This part holds a bevel pinion's two bearings in a crawler's wheel drive and carries the gear motor behind them. Measure everything from the pinion's axis and, along it, from the bevel cones' apex.

- Bearings: 6903 (17 × 30 × 7), starting at 34 and 44 mm.
- Motor flange: seats at 49.5 mm, with four M4 screws at ±17 across and ±21 up.
- Side wall: 22 mm from the axis, drilled at 41 mm along, for M4 screws at ±29 up and 4 mm dowels at ±14 up. The dowels must reach 4 mm into the wall.
- Opposite wall: 30 mm from the axis. The unit is lowered in from above, then moved sideways onto the wall.
- Circuit board: two M3 screws from above, 38 mm up and 45.5 mm along, at 13 mm towards the wall and 21 mm away from it.

Peak tooth load is 960 N sideways at 25.5 mm, with an 11.6 N m motor reaction. Dry, closed space. 400 a year.

Both bearings must share one line, so a single 30 mm seat, 15.5 mm deep, is bored from the motor's side. A 1.5 mm lip around a 27 mm hole stops the front bearing at 34 mm. The rear bearing stands 1.5 mm proud, where it can centre the motor flange.

The front bearing takes 960 × 22 / 10 = 2,100 N, which is 10 MPa over its 30 × 7 mm seat. Aluminium 6061-T6 is ample, so the block is milled from plate and anodised.

It is 17 mm thick, 76 mm high and 47 mm wide. The width leaves 5 mm to the opposite wall, enough to move the block clear of dowels that project 4 mm. The wall-side edge has M4 threads 11.5 mm deep and reamed dowel holes 6 mm deep. The top edge carries the board's two M3 threads.

The model, in build123d:

```python
"""Motor bracket. It carries the bevel pinion's bearings; x counts from their axis towards the side wall, and y is up.
The motor's flange seats on z = 0, which is 49.5 mm from the cones' apex; z runs towards the apex."""

import math
from build123d import *

LEFT = (1, 0, 0)
BACK = (0, 1, 0)
UP = (0, 0, 1)
DOWN = (0, 0, -1)
SIDES = (1, -1)
METRIC = {2: (0.4, 1.6, 2.4), 2.5: (0.45, 2.05, 2.9), 3: (0.5, 2.5, 3.4), 4: (0.7, 3.3, 4.5), 5: (0.8, 4.2, 5.5), 8: (1.25, 6.8, 9),
          10: (1, 9, 11), 12: (1.5, 10.5, 13), 16: (1, 15, 17), 24: (1.5, 22.5, 25)}
DRILL_POINT = 140
B6903 = (17, 30, 7)
DOWEL_D, DOWEL_DEEP = 4, 6
TIGHT = 0.02  # taken off a hole that holds a bought pin or ring
BAY_X = 26
WEB_TOP = 38
MOTOR_OFFSET = 4
PINION_BEARINGS = (34, 44)
BRACKET_Y, BRACKET_T, BRACKET_W, BRACKET_SCREW_Z, BRACKET_PIN_Z = 32.5, 17, 47, (-29, 29), (-14, 14)
FLANGE_SCREWS = [(s * 17, k * 21) for s in SIDES for k in SIDES]
DRIVE_BOARD_HOLES = [(s * 17, k * (BRACKET_Y + BRACKET_T - 4)) for s in SIDES for k in SIDES]


def spot(at, way=UP, across=None):
    """A place whose z points the given way."""
    return Location(Plane(at, x_dir=across, z_dir=way))


def outline(*corners):
    """A face within straight edges; a third number at a corner chamfers it, a negative one rounds it."""
    edges, ends = [], []
    for k, corner in enumerate(corners):
        here, cut = Vector(corner[:2]), corner[2] if len(corner) > 2 else 0
        a, b = ((Vector(corners[i % len(corners)][:2]) - here).normalized() for i in (k - 1, k + 1))
        half = math.radians(a.get_angle(b)) / 2
        leg = cut if cut >= 0 else -cut / math.tan(half)
        ends.append((here + a * leg, here + b * leg))
        if cut > 0:
            edges.append(Edge.make_line(*ends[-1]))
        elif cut < 0:
            edges.append(Edge.make_three_point_arc(ends[-1][0], here + (a + b).normalized() * (cut - cut / math.sin(half)), ends[-1][1]))
    edges += [Edge.make_line(p[1], q[0]) for p, q in zip(ends, ends[1:] + ends[:1]) if (p[1] - q[0]).length > 1e-6]
    face = Face(Wire.combine(edges)[0])
    return face if face.normal_at().Z > 0 else -face


def section(*corners):
    """The half section of a turned piece about z, from (diameter, z) corners."""
    return Plane.XZ * outline(*[(d / 2, *rest) for d, *rest in corners])


def oblong(width, height, r, at=(0, 0)):
    return outline(*[(at[0] + s * width / 2, at[1] + k * height / 2, -r) for s, k in ((1, 1), (-1, 1), (-1, -1), (1, -1))])


class Bore(BasePartObject):
    """A round hole of (diameter, depth) corners, cut down from the current locations."""

    def __init__(self, *corners):
        face = section((0, 0), *[(d, -depth) for d, depth in corners], *[(0, -corners[-1][1])] * (corners[-1][0] > 0))
        super().__init__(Solid.revolve(face, 360, Axis.Z), mode=Mode.SUBTRACT)


def point(d, depth):
    return (d, depth), (0, depth + d / 2 / math.tan(math.radians(DRILL_POINT / 2)))


def Reamed(d, depth):
    core = round(d - 0.2, 1)
    Bore((d + 0.6, 0), (d, 0.3), (d, depth), (core, depth), *point(core, depth + 1))


def Seat(d, depth, lead=0.4):
    Bore((d + 2 * lead, 0), (d, lead), (d, depth))


def Tapped(m, depth, through=False, thread=None):
    pitch, core, _ = thread or METRIC[m]
    Bore((m, 0), (m, depth), *(() if through else ((core, depth), *point(core, depth + 3 * pitch))))


wall, seat = BAY_X - MOTOR_OFFSET, BRACKET_Y + BRACKET_T - PINION_BEARINGS[0]
with BuildPart() as bracket:
    extrude(oblong(BRACKET_W, 2 * WEB_TOP, 0, (wall - BRACKET_W / 2, 0)), BRACKET_T)
    with Locations(spot((0, 0, 0), DOWN)):
        Seat(B6903[1], seat)
        Bore((B6903[1] - 3, 0), (B6903[1] - 3, BRACKET_T))
    with Locations(*[spot((*p, 0), DOWN) for p in FLANGE_SCREWS]):
        Tapped(4, 10)
    with Locations(*[spot((wall, z, BRACKET_T / 2), LEFT) for z in BRACKET_SCREW_Z]):
        Tapped(4, 11.5)
    with Locations(*[spot((wall, z, BRACKET_T / 2), LEFT) for z in BRACKET_PIN_Z]):
        Reamed(DOWEL_D - TIGHT, DOWEL_DEEP)
    with Locations(*[spot((x - MOTOR_OFFSET, WEB_TOP, BRACKET_Y + BRACKET_T - y), BACK) for x, y in DRIVE_BOARD_HOLES[::2]]):
        Tapped(3, 6.5)

result = bracket.part
```
